A full sprayer tank of about 32 kg rests on two pads, one glued to each side rail of an aircraft frame. The rail's top is 30 mm wide with 3.5 mm corner radii; the tank's underside lies 25.5 mm above it at the mould's parting line, 16 mm aft of the pad's middle, and rises from there by 1° fore and aft. Two feet of the tank come down fore and aft of the pad, 86 mm apart at their closest. Each pad carries 160 N at rest and 320 N in a 2 g landing, must keep vibration from wearing the tank, and lives with sun, pesticide and water; 4,000 are needed a year.

EPDM stands up to weather and water-based spray, and pressing suits a plain block. The pad is 25.5 mm high, to fill the gap at the parting line, and 26 × 74 mm at its foot. That keeps it within the rail's width, though its edges reach 1.5 mm over the rounded corners, and leaves at least 5 mm to each tank foot. Its top is level, so the tank meets it first at the parting line, and stands up to 0.9 mm off its fore end until the rubber gives.

A solid block this thick would cure slowly and be stiff. Three pockets from below, 14 × 16 mm at their mouths, leave walls of 6 to 7 mm and a closed top of 6 mm, so the tank meets an unbroken face. About 1,250 mm² remains at the foot, which gives 0.26 MPa at 320 N. Sides taper by 1° and pockets by 2° for release.

The model, in CadQuery:

```python
"""Tank seat."""

import cadquery as cq

DRAFT = 1
FRONT_ARM_Z, REAR_ARM_Z = 458, 390
FRAME_Z = (FRONT_ARM_Z + REAR_ARM_Z) / 2
BEAM_W = 30
BEAM_H = 45
BEAM_TOP = FRAME_Z + BEAM_H / 2
TANK_SEAT = 472
SEAT_L = 74

height = TANK_SEAT - BEAM_TOP

outline = cq.Sketch().rect(BEAM_W - 4, SEAT_L).vertices().fillet(4).reset()
pocket = cq.Sketch().rect(14, 16).vertices().fillet(3).reset()

seat = cq.Workplane("XY").placeSketch(outline).extrude(height, taper=DRAFT)
for k in (-1, 0, 1):
    seat = seat.cut(
        cq.Workplane("XY", origin=(0, k * 22, 0)).placeSketch(pocket).extrude(height - 6, taper=2)
    )

result = seat
```
